- One of two pivots on which a pipe crawler's camera tilts. The camera's leads pass through it.
- Distances run outward from the head's middle, along the tilt axis.
- Camera wall: 21.5 to 27.5, bore 12, with an O-ring in its outer 2 mm. Inside the wall, from 19.5 to 21.5, is a step 7 from the axis that can stop rotation.
- It can only go in from inside the camera, past that O-ring.
- Fork arm: a lip seal for a 12 shaft at 29.6 to 32.6, then a ball bearing 12 × 18 × 4 at 32.7 to 36.7.
- Leads of 1.5 and 1.2 with plugs, in a nylon bush 8 × 9.
- Load: 500 N across the bearing in a frontal knock. Tilting is slow, 100° each way.
- Water and grit reach the gap between camera and arm.
- 150 a year, one per crawler.

The leads ask for a 9 mm bore and the bearing for a 12 mm shaft, so the wall is 1.5 mm. That is enough: 500 N acts 9.2 outside the camera wall's plain bore, and 4.6 N m / 115 mm³ gives 40 MPa.

The trunnion is turned and drilled from stainless 303, which resists the water at the lip seal. Its diameter is 11.98, so it slides through wall and bearing.

A collar of 19 × 2 stays inside the camera and stops it from being pulled out. One flat, 6.98 from the axis, lies against the camera's step, so camera and trunnion turn together. The flat is the only milled feature.

A circlip groove at 36.8 holds the bearing, with 1.25 of wall left under it. The outer end tapers to 11.2 over its last millimetre and so enters the O-ring without cutting it. The bore's mouth is chamfered there, where the leads come out.

The circlip groove has to pass the O-ring and the lip seal too, and square edges, 0.24 high, could nick both. Both edges are therefore rounded to 0.1; the 0.14 of shoulder that remains still holds the circlip.

The part in FreeCAD (millimetres):

```python
"""Wire trunnion."""

import FreeCAD as App
import Part
from FreeCAD import Vector

SLIP = 0.02
CLIP_W = 1.1  # DIN 471 groove
CLIP_ROUND = 0.1  # on the groove's edges, which pass the O-ring and the lip seal
TRUNNION_BORE = 9
TILT_Y = 37
TILT_HUB_END = 4
TRUNNION_D = (8, 12)
TILT_BEARING_Y = 32.7
TRUNNION_CLIPS, TRUNNION_TIPS = (TILT_Y + TILT_HUB_END + 0.1, TILT_BEARING_Y + 4.1), (2.4, 3.2)
CAMERA_WALL = 21.5
COLLAR_T = 2
COLLAR_D = 19
COLLAR_FLAT = 7


def turned(*corners):
    """Revolves (diameter, z) corners about the z axis; a corner's third number is its chamfer."""
    points = []
    for before, c, after in zip(corners[-1:] + corners[:-1], corners, corners[1:] + corners[:1]):
        here = Vector(c[0] / 2, 0, c[1])
        if len(c) > 2:
            for n in (before, after):
                points.append(here + (Vector(n[0] / 2, 0, n[1]) - here).normalize() * c[2])
        else:
            points.append(here)
    face = Part.Face(Part.makePolygon(points + points[:1]))
    return face.revolve(Vector(0, 0, 0), Vector(0, 0, 1), 360)


def clip_groove(d, z0, z1):
    """Profile corners of a DIN 471 groove in a shaft of diameter d, with z rising."""
    root = {5: 4.8, 8: 7.6, 10: 9.6, 12: 11.5, 15: 14.3}[round(d)]
    return (d, z0), (root, z0), (root, z1), (d, z1)


size = TRUNNION_D[1]
clip = TRUNNION_CLIPS[1]
tip = TRUNNION_TIPS[1]
bore = TRUNNION_BORE

d, back, end = size - SLIP, CAMERA_WALL - COLLAR_T, clip + tip
pin = turned(
    (bore, back),
    (COLLAR_D, back, 0.3),
    (COLLAR_D, CAMERA_WALL),
    (d, CAMERA_WALL),
    *clip_groove(d, clip, clip + CLIP_W),
    (d, end - 1),
    (d - 0.8, end),
    (bore, end, 0.5),
)
flat = COLLAR_FLAT - SLIP
pin = pin.cut(Part.makeBox(COLLAR_D - flat, 2 * COLLAR_D, COLLAR_T, Vector(flat, -COLLAR_D, back)))
groove_edges = [
    e for e in pin.Edges
    if isinstance(e.Curve, Part.Circle)
    and e.Curve.Radius > d / 2 - 0.1
    and clip - 0.1 < e.CenterOfMass.z < clip + CLIP_W + 0.1
]
pin = pin.makeFillet(CLIP_ROUND, groove_edges)

result = pin
Part.show(result)
```
